Design the upright that carries the operator's panel of a robot cell. Heights count from its foot.

- Foot: stands on a level steel plate, 130 mm wide, 120 mm deep and 8 mm thick, and is joined to it for good. Seen from the front, the upright's centreline is 16 mm left of the plate's middle and 26 mm forward of it. The plate has an opening, 30 mm wide and 36 mm deep, with its centre 36 mm right of the plate's middle and 14 mm behind it.
- Head: carries a 3 mm steel tray for the panel. The tray's rear face leans back 30° from the vertical and crosses the upright's centreline at 677 mm. It is flat for at least 50 mm up and down its slope from there.
- Load: people lean on the panel. Allow a level push of 500 N at 780 mm, from the front.
- The panel's cable hangs outside.
- Indoor use; 60 a year.

A 500 N push at 780 mm bends the foot with 390 N m, and that sets the section. Square tube of 50 x 50 x 3 in S235 has a section modulus of about 7.8 cm³ with its rounded corners, so the stress is 50 MPa, well under the 235 MPa yield. It also leaves room for a weld all round on the 130 x 120 plate.

The tray's slope can be met by a bracket or by the tube itself. I saw the top at the tray's own angle, which saves a part and a joint. The cut face grows to 50 x 100 mm, so the weld to the thin tray is long just where the push comes in, and the tray closes the tube's end.

The front side is 634 mm long and the rear one 720. The foot is sawn square. Post, plate and tray are then powder-coated as one weldment.

The model, in CadQuery:

```python
"""Post. z counts from the floor, so the foot is at z = 332; the front faces -y."""

import math
import cadquery as cq

DECK_TOP = 170
HOOD_HIGH, HOOD_SOLE = 146, 8
POST_SIDE, POST_WALL, POST_HIGH = 50, 3, 1009
PENDANT_LEAN = 30

Z_ROOF = HOOD_SOLE + HOOD_HIGH
Z_POST = DECK_TOP + Z_ROOF + HOOD_SOLE

half = POST_SIDE / 2
slope = half * math.tan(math.radians(90 - PENDANT_LEAN))
inside = POST_SIDE - 2 * POST_WALL

bore = (
    cq.Workplane("XY", origin=(0, 0, Z_POST))
    .rect(inside, inside)
    .extrude(POST_HIGH)
    .edges("|Z")
    .fillet(POST_WALL)
)

# side view with the slanted top, rounded along the post, then hollowed
post = (
    cq.Workplane("YZ")
    .polyline([
        (-half, Z_POST),
        (half, Z_POST),
        (half, POST_HIGH + slope),
        (-half, POST_HIGH - slope),
    ])
    .close()
    .extrude(half, both=True)
    .edges("|Z")
    .fillet(2 * POST_WALL)
    .cut(bore)
)

result = post
```
